A motor's lead screw lifts the piston that opens an ice cream outlet. This part joins the screw's nut to the piston and runs on a rail.

The datum is the centre of the piston's cross hole with the outlet shut; y runs back, z up.
- Piston: 14 mm neck from z -15 to 7, cross hole 6.1 mm along x. For washing, the neck must leave forwards once a hand screw through that hole, M6 x 40 with a 12 mm collar, is out.
- Lead screw: 8 mm, vertical, at y 22. Its nut has a 22 x 3.5 flange, a neck of 10.2 x 11.5 and four M3 threads on a 16 mm circle.
- Rail carriage: flat face at y 37, M3 threads at x ±10, z 11.5 and 26.5.
- Motor bracket: underside at z 61.5, with a 22.4 mm hole round the screw.
- Proximity sensor: 8 mm, looks forwards, its face centred at x 24, y 39, z -3. It must see the part with the outlet shut and lose it with the outlet open.

Travel is 25 mm up, force 260 N at most. Splashes of mix and cleaner. 200 a year.

The piston's pull acts 22 mm ahead of the screw, so the part must be stiff from fork to carriage. One milled piece of 6061-T6 has no joints to work loose; anodising guards it against mix and neutral cleaner. Alkaline cleaner eats the film, so splashes of that must be rinsed off at once.

The body is 60 x 27 x 40 mm; its back covers the sensor's face at a gap of 2 mm. Its top is at z 33, so the nut's flange ends at 36.5, and 25 mm of lift just brings it level with the bracket. The nut's screws come up from below through the full height.

The fork's slot is 14.4 mm wide and open in front, so the neck slides out forwards. One prong is drilled 6.1 mm and the other tapped M6 for the hand screw. Each prong is 13.8 x 14 mm: 130 N at 10 mm gives 3 MPa. Radii of 3.5 mm at the root let a 6 mm cutter run round. They begin 6.5 mm from the cross hole's axis, and the hand screw's collar reaches 6 mm, so it seats flat with 0.5 mm to spare. Radii of 5.5 mm would suit a quicker 10 mm cutter, but they would begin at 4.5 mm, and the collar would land on the curve 0.2 mm before it seats.

CAD program (CadQuery, mm):

```python
"""Valve slider. The brief's datum lies at x 0, y -50, z 85 here; the axes point the same way."""

import cadquery as cq

CLEAR = {2.9: 3.2, 3: 3.4, 4: 4.5, 4.2: 4.6, 5: 5.5, 6: 6.6, 8: 9}

AXIS_Y = 110
SHELF_Y = (160, 500)
PISTON_Y = AXIS_Y - SHELF_Y[0]
PISTON_PIN_Z = 85
SLIDER_Y, SLIDER_Z, VALVE_SCREW_Y, VALVE_BLOCK_Z = (-40, -13), (78, 118), -28, 104
COUNTERBORE = 3.5


def block(x, y, z):
    return cq.Workplane("XY", origin=(min(x), min(y), min(z))).box(
        abs(x[1] - x[0]), abs(y[1] - y[0]), abs(z[1] - z[0]), centered=False
    )


def nut_holes(z):
    """Tr8 flange nut"""
    return cq.Workplane("XY", origin=(0, VALVE_SCREW_Y, z)).polarArray(8, 45, 360, 4)


FORK_HALF, FORK_T = 21, 14

slider = block((-30, 30), SLIDER_Y, SLIDER_Z).union(
    block(
        (-FORK_HALF, FORK_HALF),
        (PISTON_Y - 10, SLIDER_Y[0]),
        (SLIDER_Z[0], SLIDER_Z[0] + FORK_T),
    )
)
slider = (
    slider.edges("|Z")
    .filter(lambda e: abs(abs(e.Center().x) - FORK_HALF) + abs(e.Center().y - SLIDER_Y[0]) < 0.01)
    .fillet(3.5)  # clear of the hand screw's collar
)

fork_slot = (
    cq.Workplane("XY", origin=(0, PISTON_Y - 10, SLIDER_Z[0]))
    .slot2D(20 + 14.4, 14.4, 90)
    .extrude(FORK_T)
)
slider = slider.cut(fork_slot)

fork_pin = cq.Workplane("YZ", origin=(0, PISTON_Y, PISTON_PIN_Z))
slider = slider.cut(fork_pin.circle(6.1 / 2).extrude(FORK_HALF))
slider = slider.cut(fork_pin.circle(6 / 2).extrude(-FORK_HALF))

slider_screws = (
    cq.Workplane("XZ", origin=(0, SLIDER_Y[0], VALVE_BLOCK_Z))
    .rarray(20, 15, 2, 2)
    .circle(CLEAR[3] / 2)
    .extrude(-30)
)
slider = slider.cut(slider_screws)

through = SLIDER_Z[1] - SLIDER_Z[0]
valve_nut = cq.Workplane("XY", origin=(0, VALVE_SCREW_Y, SLIDER_Z[1]))
slider = (
    slider.cut(valve_nut.circle(10.4 / 2).extrude(-12))
    .cut(valve_nut.circle(8.6 / 2).extrude(-through))
    .cut(nut_holes(SLIDER_Z[0]).circle(CLEAR[3] / 2).extrude(through))
    .cut(nut_holes(SLIDER_Z[0]).circle(6 / 2).extrude(COUNTERBORE))
)

result = slider
```
